A truck's steered drive unit turns 90° each way. We need a part on it that meets fixed stops just beyond that, and shows a switch where straight ahead is.

Datum: the steering axis, and the top face of the fixed carrier plate.
- The part sits on two spacer sleeves whose tops are 14 mm above the carrier. Their M8 bolts lie on a 202 mm circle, 22.5° either side of the part's middle.
- The motor inside is Ø165.
- Two 12 mm stop pins stand at radius 146 mm, 99° either side of straight ahead, up to 22 mm above the carrier.
- The switch's face is 12 mm up, at radius 150 mm.
- Within the sweep, an encoder begins at radius 162 mm.

The steering motor can drive it into a stop with 453 Nm. 300 a year.

At radius 146 mm, 453 Nm is a blow of 3.1 kN on the edge of whatever reaches the pin. One flat plate can do both jobs: its tongue hits the pins and also covers the switch, 2 mm above it.

The tongue is 24 mm wide. With a 12 mm pin it touches 7° before the pin's centre, so the stop comes at about 92°. It ends at radius 155 mm, 7 mm short of the encoder. Bending 28 mm in from the contact gives 151 MPa in 6 mm plate, so I take S355.

Toward the motor the plate widens to 104 mm for the two bolts, and its inner edge follows the motor with 1.5 mm of room. It is laser-cut in one pass, with no bends, then zinc-plated.

The model, in build123d:

```python
"""Steering flag. The origin lies on the steering axis, level with the plate's underside, 14 mm above the carrier; x runs out along the tongue."""

import math
from build123d import *

SIDES = (-1, 1)
CLEAR = {3: 3.4, 4: 4.5, 5: 5.5, 6: 6.6, 8: 9, 10: 11, 12: 13.5}  # ISO 273
SLEW_IN_PCD = 202
MOTOR_D = 165
FLAG_T = 6
STOP_R = 146


def polar(radius, angle, about=(0, 0)):
    return about[0] + radius * math.cos(math.radians(angle)), about[1] + radius * math.sin(math.radians(angle))


def both_sides(half):
    """A symmetric outline from its half with positive y."""
    return [*half, *((p[0], -p[1], *p[2:]) for p in reversed(half))]


def track(points, closed=False):
    """Lines and arcs through corners (x, y) or (x, y, radius)."""
    spots, count, turns = [Vector(*p[:2]) for p in points], len(points), []
    for k, corner in enumerate(spots):
        if len(points[k]) < 3 or not points[k][2]:
            turns.append([corner])
            continue
        back, on = (spots[k - 1] - corner).normalized(), (spots[(k + 1) % count] - corner).normalized()
        half, radius = math.radians(back.get_angle(on)) / 2, points[k][2]
        turns.append([corner + back * (radius / math.tan(half)), corner + (back + on).normalized() * (radius / math.sin(half) - radius), corner + on * (radius / math.tan(half))])
    return linked(turns, closed)


def linked(turns, closed):
    edges = []
    for k, turn in enumerate(turns):
        if len(turn) == 3:
            edges.append(Edge.make_three_point_arc(*turn))
        if (closed or k + 1 < len(turns)) and (turns[(k + 1) % len(turns)][0] - turn[-1]).length > 1e-6:
            edges.append(Edge.make_line(turn[-1], turns[(k + 1) % len(turns)][0]))
    return Wire(edges)


def outline(points):
    """The face inside corners (x, y) or (x, y, radius)."""
    face = Face(track(points, closed=True))
    return face if face.normal_at().Z > 0 else -face


def holes(points, diameter):
    """Holes in the sketch that is being drawn."""
    with Locations(*points):
        Circle(diameter / 2, mode=Mode.SUBTRACT)


bolts = [polar(SLEW_IN_PCD / 2, s * 22.5) for s in SIDES]
with BuildPart() as flag:
    with BuildSketch():
        add(outline(both_sides([(70, 52), (104, 52, 10), (118, 12, 8), (STOP_R + 9, 12, 3)])))
        holes([(0, 0)], MOTOR_D + 3)
        holes(bolts, CLEAR[8])
    extrude(amount=FLAG_T)

result = flag.part
```
